- One of the lifting propellers of a 22 g quadcopter; this one turns anticlockwise seen from above.
- Datum: top face of the motor, on its axis, z up, mm.
- Shaft: 0.8 diameter, plain, up to z 5.0. A fixed neck, 2.0 diameter, surrounds it up to z 0.4.
- The motor housing's roof ends at z 0.8, with a 4.1 hole round the shaft. Nothing else under the blades rises above z 0.8.
- The next propellers, of equal size, turn 40 away.
- Thrust: 5.5 g in hover, about 7 g for control. The motor gives 0.30 mN m continuously, 0.55 at peak, and turns at 48,000 rpm under its continuous torque.
- Owners replace it by hand and confuse it with the clockwise kind. Its arm carries two raised pips, the other kind's arm one.
- 200,000 a year.

Two blades of 17.5 mm radius leave 5 mm between neighbouring tips. The chord grows to about 7 mm at two thirds of the radius, and the blade angle falls from 20 degrees near the hub to about 14 degrees outboard. Thrust and torque remain to be tested.

The part is injection moulded in nylon 6, which fills blades 0.75 mm thick near the hub and 0.4 mm at the tip, and bends in a crash where a brittle plastic would snap. At full throttle, about 39,000 rpm, a 0.064 g blade pulls with about 10 N on 2.8 mm² near the hub, some 4 MPa, so strength in flight is not the limit.

The hub is 3.6 mm across. Three flats on a 0.75 mm circle grip the 0.8 mm shaft over about 3.7 mm, yet it should pull off by hand, which is to be tested. The bore ends on the shaft's tip, which keeps the hub 0.4 mm above the motor's neck. Two pips on each blade match the arm; marking both blades keeps the balance.

The part in FreeCAD (millimetres):

```python
"""Propeller CCW; the motor's top face, z 0 in the brief, lies at z 23.1 here (MOTOR_TOP)."""

import math

import FreeCAD as App
import Part
from FreeCAD import Vector

WALL = 0.8
PIP_D = 0.7
PIP_H = 0.2
PIP_PITCH = 1.2
PIP_ON_BLADE = 5.5
POD_TOP = 23.9
HUB_D, HUB_LOW, HUB_TOP, SHANK_D, SHANK_TOP = 3.6, 23.9, 29.0, 3.2, 25.0
HUB_VENT_D, BLADE_BLEND = 0.5, 0.4
HUB_BORE, HUB_GRIP_D = 0.9, 0.75  # three flats on the smaller circle grip the 0.8 shaft
BLADE = [(1.0, 1.1, 27.0, -1.1, 26.0, 0.75), (2.5, 1.7, 27.1, -2.1, 25.7, 0.75), (5, 2.4, 27.1, -3.1, 25.4, 0.72), (8, 2.8, 27.0, -3.7, 25.1, 0.7), (11.5, 2.9, 26.9, -4.0, 25.1, 0.68),
         (14.5, 2.4, 26.8, -3.8, 25.3, 0.66), (16.3, 1.4, 26.7, -2.9, 25.6, 0.65), (17.2, 0.4, 26.5, -1.8, 25.9, 0.6), (17.5, -0.3, 26.3, -1.0, 26.1, 0.4)]
CAMBER = 0.04  # of the chord
SHAFT_OUT = 5
MOTOR_TOP = POD_TOP - WALL
SHAFT_TOP = MOTOR_TOP + SHAFT_OUT
Z_AXIS = Vector(0, 0, 1)


def lean(height, angle):
    return height * math.tan(math.radians(angle))


def turned(*points):
    """A solid of revolution about z through (radius, z) points, closed along the axis."""
    outline = [(0, points[0][1]), *points, (0, points[-1][1]), (0, points[0][1])]
    wire = Part.makePolygon([Vector(r, 0, z) for r, z in outline])
    return Part.Face(wire).revolve(Vector(0, 0, 0), Z_AXIS, 360)


def pips(low, high):
    """The mark of a rotor's sense, in a row along x."""
    pip = turned((PIP_D / 2 + lean(abs(high - low), 10), low), (PIP_D / 2, high))
    return [pip.translated(Vector(x, 0, 0)) for x in (-PIP_PITCH / 2, PIP_PITCH / 2)]


def blade_point(row, along, side=0):
    """A point of a blade section: along runs from -1 (trailing edge) to 1 (leading edge); side 1 is the top face, -1 the underside."""
    r, lead_y, lead_z, trail_y, trail_z, thick = row
    share, full = (along + 1) / 2, 1 - along * along
    rise = CAMBER * (lead_y - trail_y) * full + side * thick / 2 * math.sqrt(max(1 - along**8, 0))
    return Vector(r, trail_y + (lead_y - trail_y) * share, trail_z + (lead_z - trail_z) * share + rise)


def blade_section(row):
    turns = [2 * math.pi * k / 24 for k in range(24)]
    curve = Part.BSplineCurve()
    curve.interpolate(
        Points=[blade_point(row, math.cos(t), 1 if t < math.pi else -1) for t in turns],
        PeriodicFlag=True,
        Parameters=[float(k) for k in range(25)],
    )
    return Part.Wire([curve.toShape()])


def make_hub():
    radius, round_r = HUB_D / 2, HUB_D / 2 - 0.2
    round_x, round_z = radius - round_r, HUB_TOP - round_r
    diagonal = round_r * math.sqrt(0.5)
    start, end = Vector(radius, 0, round_z), Vector(round_x, 0, HUB_TOP)
    points = [
        end,
        Vector(0, 0, HUB_TOP),
        Vector(0, 0, HUB_LOW),
        Vector(SHANK_D / 2 - 0.03, 0, HUB_LOW),
        Vector(SHANK_D / 2, 0, SHANK_TOP),
        Vector(radius, 0, SHANK_TOP + 0.4),
        start,
    ]
    edges = [Part.LineSegment(a, b).toShape() for a, b in zip(points, points[1:])]
    edges.append(Part.Arc(start, Vector(round_x + diagonal, 0, round_z + diagonal), end).toShape())
    return Part.Face(Part.Wire(edges)).revolve(Vector(0, 0, 0), Z_AXIS, 360)


def is_blade_root(edge):
    """Whether an edge runs where a blade meets the hub's cylinder, clear of the cylinder's ends."""
    return all(
        abs(math.hypot(v.X, v.Y) - HUB_D / 2) < 0.01 and SHANK_TOP + 0.45 < v.Z < HUB_TOP - HUB_D / 2 + 0.15
        for v in edge.Vertexes
    )


def plain_propeller():
    """Anticlockwise, without its marks."""
    blade = Part.makeLoft([blade_section(row) for row in BLADE], True, False, False, 8)
    blades = blade.fuse(blade.rotated(Vector(0, 0, 0), Z_AXIS, 180))
    propeller = blades.fuse(make_hub())
    propeller = propeller.makeFillet(BLADE_BLEND, [e for e in propeller.Edges if is_blade_root(e)])

    # the bore's end stops on the shaft, so that the hub clears the motor
    depth = SHAFT_TOP - HUB_LOW
    bore = Part.makeCylinder(HUB_BORE / 2, depth, Vector(0, 0, HUB_LOW))
    corners = [
        Vector(HUB_GRIP_D * math.cos(math.radians(a)), HUB_GRIP_D * math.sin(math.radians(a)), HUB_LOW)
        for a in (0, 120, 240)
    ]
    grip = Part.Face(Part.makePolygon(corners + corners[:1])).extrude(Vector(0, 0, depth))
    propeller = propeller.cut(bore.common(grip))

    vent = turned((HUB_VENT_D / 2 + 0.5, HUB_LOW), (HUB_VENT_D / 2, HUB_LOW + 0.5), (HUB_VENT_D / 2, HUB_TOP))
    return propeller.cut(vent)


def blade_marks():
    """On both blades, for balance."""
    middle, face = (blade_point(BLADE[2], 0, side) for side in (0, 1))
    marks = [pip.translated(Vector(PIP_ON_BLADE, face.y, 0)) for pip in pips(middle.z, face.z + PIP_H)]
    return marks + [mark.rotated(Vector(0, 0, 0), Z_AXIS, 180) for mark in marks]


def make_propeller_ccw():
    return plain_propeller().fuse(blade_marks())


result = make_propeller_ccw()
Part.show(result)
```
